Half of a microscope's binocular head: a box that holds the beam splitter and carries the left eyepiece. It swings on a hinge through which the light enters. Origin: hinge axis at the lower bearing face; x points to the eyepiece, z along the light.

- Below: a hinge screw with a 16.97 mm journal. Its 30 × 1 mm thrust washer must lie with its top at z = 4.
- Splitter: 14 mm wide, underside at z = 7 from x = -7 to 35; a glass block rises at x = 42 to z = 37.
- Above the hinge: a plug with M32 × 0.75 thread, flange seated at z = 26. On it turns the right housing's round end, 37 mm across.
- Eyepiece tube: a lid at z = 60, centred on x = 42, with M2 screws at (54, ±17.2).
- Both housings have 42 mm arms and must stop each other at eye spacings of 48 and 75 mm.
- Leaning users tip the hinge with 4.6 N m.
- 3,000 a year, wiped with ethanol.

A closed box with bosses, pads and a rounded outline would take long to mill. At 3,000 a year it is a die casting in A380, with outer walls of about 2.5 mm, draft inside and out, and 0.5 mm of stock where accuracy counts. The wall beside the other housing's end thins to 1.8 mm at the top. Below the joint face the metal beside the hinge bore is up to 9 mm thick and may be porous, so the first castings are cut open there, next to the M32 thread.

Those places are machined: the lower and upper faces, the 17 mm hinge bore, the washer's seat at z = 3, the prism pad at z = 7, and the joint face at z = 26 with its M32 thread. The pad lies round x = 28 and leaves the light's entry free.

The outline sets the eye spacing. One flank lies asin(24 / 42) = 34.8° from the arm and meets the other housing at 48 mm. A shoulder on the far side, set by asin(37.5 / 42) = 63.2°, meets it at 75 mm. No separate stops are needed.

Above the joint face the casting is cut back to at least 37.4 mm across, so the other housing's 37 mm end turns freely. Two bosses tied to the wall take the M2 lid screws. The hinge floor, 3 mm thick under the washer, carries the tipping load and is the place to test.

The model, in build123d:

```python
"""Left housing."""

from functools import cache
from math import asin, cos, degrees, radians, sin, tan
from typing import NamedTuple
from build123d import *

Z = Vector(0, 0, 1)
CUT = Mode.SUBTRACT
COARSE_PITCH = {2: 0.4, 2.5: 0.45, 3: 0.5, 4: 0.7, 5: 0.8}
STOCK = 0.5


class Drill(NamedTuple):
    """A hole. With a pitch it is tapped to its depth, and the core hole goes three pitches further."""
    at: Vector
    along: Vector
    d: float
    depth: float
    pitch: float = 0
    sink: float = 0
    fit: bool = False
    flat: bool = False


def holes(places, along, d, depth, **how):
    return [Drill(Vector(p), along, d, depth, **how) for p in places]


def tapped(places, along, d, depth, pitch=None):
    return holes(places, along, d, depth, pitch=pitch or COARSE_PITCH[d])


def polar(r, angle, *z):
    return (r * cos(radians(angle)), r * sin(radians(angle)), *z)


def level(places, z):
    return [(x, y, z) for x, y in places]


EYE_ARM = 42
SPACING_RANGE = (48, 75)
KNUCKLE_R, BOX_R, BOX_H, BOX_FLOOR, KNUCKLE_Z = 18.5, 24, 60, 3.5, 29
PLUG_SEAT, HINGE_FLOOR, WASHER_SEAT, THRUST_FACE, PAD_X = 26, BOX_FLOOR - STOCK, 30.2, 37.4, 28  # machined
PRISM, PRISM_Z = {"left": 14, "right": 16}, {"left": 7, "right": 36}  # the right one lies nearer the image, where the beam is wider
LID_SCREWS = [(EYE_ARM + x, y) for x, y in (polar(21, 55), polar(21, -55))]
PLUG_THREAD = (32, 0.75)


def outline(points, plane=Plane.XY, inset=0):
    """A face through points. (x, y, r) is a rounded corner; (x, y, xm, ym) is reached by an arc through (xm, ym)."""
    with BuildSketch() as sketch:
        with BuildLine():
            for a, b in zip(points, [*points[1:], points[0]]):
                ThreePointArc(a[:2], b[2:], b[:2]) if len(b) == 4 else Line(a[:2], b[:2])
        make_face()
        for x, y, r in (p for p in points if len(p) == 3):
            fillet(sketch.vertices().sort_by_distance((x, y))[0], r)
        if inset:
            offset(amount=-inset, kind=Kind.INTERSECTION)
    face = sketch.face()
    return plane * (face if face.normal_at().Z > 0 else -face)


def brick(xs, ys, zs):
    return Solid.make_box(xs[1] - xs[0], ys[1] - ys[0], zs[1] - zs[0], Plane((xs[0], ys[0], zs[0])))


def post(at, along, d, length, draft=1.0):
    """A boss of diameter d at its tip, which grows toward its root."""
    return Solid.make_cone(d / 2, d / 2 + length * tan(radians(draft)), length, Plane(at, z_dir=along))


def lug(at, along, toward, d, length, draft=1.0):
    """The same boss, tied to the wall that lies toward."""
    with BuildPart() as part:
        with BuildSketch(Plane(at, toward, along)):
            SlotCenterPoint((7, 0), (0, 0), d)
        extrude(amount=length, taper=-draft)
    return part.part


def rod(at, along, d, length):
    return Solid.make_cylinder(d / 2, length, Plane(at, z_dir=along))


def drill(drills):
    """Cuts the holes from the piece that is being built."""
    for h in drills:
        add(rod(h.at, h.along, h.d, h.depth), mode=CUT)
        if h.pitch:
            add(rod(h.at, h.along, round(h.d - h.pitch, 1), h.depth + 3 * h.pitch), mode=CUT)
        if h.sink:
            add(Solid.make_cone(h.sink / 2, h.d / 2, (h.sink - h.d) / 2, Plane(h.at, z_dir=h.along)), mode=CUT)


NEAR = degrees(asin(SPACING_RANGE[0] / 2 / EYE_ARM))  # the flanks meet at the least eye spacing
FAR = 180 - degrees(asin(SPACING_RANGE[1] / 2 / EYE_ARM))  # and the shoulders at the greatest


def prism_box(plane=Plane.XY, inset=0):
    """The outline of the right prism housing: the hinge at the origin, the eyepiece on +x."""
    around = lambda a: Vector(EYE_ARM, 0) + Vector(polar(BOX_R, a))
    flat = lambda *points: tuple(v for p in points for v in (p.X, p.Y))
    shoulder = KNUCKLE_R + 3
    return outline([flat(around(-90 - NEAR)), flat(around(93), around(0)), polar(shoulder, 93), (*polar(shoulder, FAR), *polar(shoulder, 105)), polar(KNUCKLE_R, FAR), (*polar(KNUCKLE_R, -NEAR), -KNUCKLE_R, 0)], plane, inset)


def knuckle_gap(hand):
    """What a housing leaves free for the knuckle of the other."""
    return post((0, 0, PLUG_SEAT + STOCK), Z, 37.6, 36) if hand == "left" else post((0, 0, KNUCKLE_Z - STOCK), -Z, 38.4, 31)


@cache
def housing_room(hand, grow=0):
    floor = BOX_FLOOR if hand == "left" else KNUCKLE_Z + BOX_FLOOR
    with BuildPart() as part:
        extrude(prism_box(Plane.XY.offset(BOX_H + 1), 2.5 - grow), BOX_FLOOR - grow - BOX_H - 1, taper=1)
        split(bisect_by=Plane((10 - grow, 0, BOX_H), z_dir=(1, 0, 0.12)))
        add([post((0, 0, BOX_H + 2 if hand == "left" else floor - grow), -Z, 42.4 - 2 * grow, 60, 0.6), post((0, 0, BOX_H + 2), -Z, 38.6 - grow, 60, 0.6)], mode=CUT)
        add(post((0, 0, floor - grow), Z, 30.2 + 2 * grow, BOX_H + 1 - floor + grow))
        with BuildSketch(Plane.XY.offset(floor - grow)):
            with Locations((EYE_ARM / 2, 0)):
                Rectangle(EYE_ARM, PRISM[hand] + 1 + 2 * grow)
        extrude(amount=BOX_H + 1 - floor + grow, taper=-1)
    return part.part


@cache
def housing_casting(hand):
    with BuildPart() as part:
        extrude(prism_box(Plane.XY.offset(BOX_H + STOCK)), -BOX_H - 2 * STOCK, taper=0.8)
        with BuildPart(mode=CUT):
            add(housing_room(hand))
            add([lug((x, y, BOX_H + STOCK), -Z, (x - EYE_ARM, y, 0), 5, BOX_H, 0.6) for x, y in LID_SCREWS], mode=CUT)
            with BuildSketch(Plane.XY.offset(PRISM_Z[hand] + STOCK)):  # seat of the prism
                with Locations((PAD_X, 0)):
                    Rectangle(14, 12 if hand == "left" else 3)
                with Locations((PAD_X + 5.5, 0)):
                    Rectangle(3, 12)
            extrude(amount=-PRISM_Z[hand], taper=-1, mode=CUT)
        add(knuckle_gap(hand), mode=CUT)
        if hand == "left":
            mirror(about=Plane.XZ, mode=Mode.REPLACE)
    return part.part


def housing_holes(hand):
    floor = 0 if hand == "left" else KNUCKLE_Z
    plug = tapped([(0, 0, PLUG_SEAT)], -Z, PLUG_THREAD[0], 5.5, PLUG_THREAD[1]) if hand == "left" else []
    return [*tapped(level(LID_SCREWS, BOX_H), -Z, 2, 6), *holes([(0, 0, floor + BOX_FLOOR)], -Z, 17, BOX_FLOOR, fit=True), *plug]


def housing_seats(hand):
    """The milled seats of the thrust washer, of the prism, and at the joint of the two housings."""
    floor, joint_z, way = (0, PLUG_SEAT, Z) if hand == "left" else (KNUCKLE_Z, KNUCKLE_Z, -Z)
    return [Drill(Z * (floor + HINGE_FLOOR), Z, WASHER_SEAT, 1), Drill(Vector(PAD_X, 0, PRISM_Z[hand]), Z, 19, 1), Drill(Z * joint_z, way, THRUST_FACE, 1)]


hand = "left"

with BuildPart() as part:
    add(housing_casting(hand))
    add(brick((-70, 70), (-70, 70), (0, BOX_H)), mode=Mode.INTERSECT)
    drill(housing_seats(hand) + housing_holes(hand))

result = part.part
```
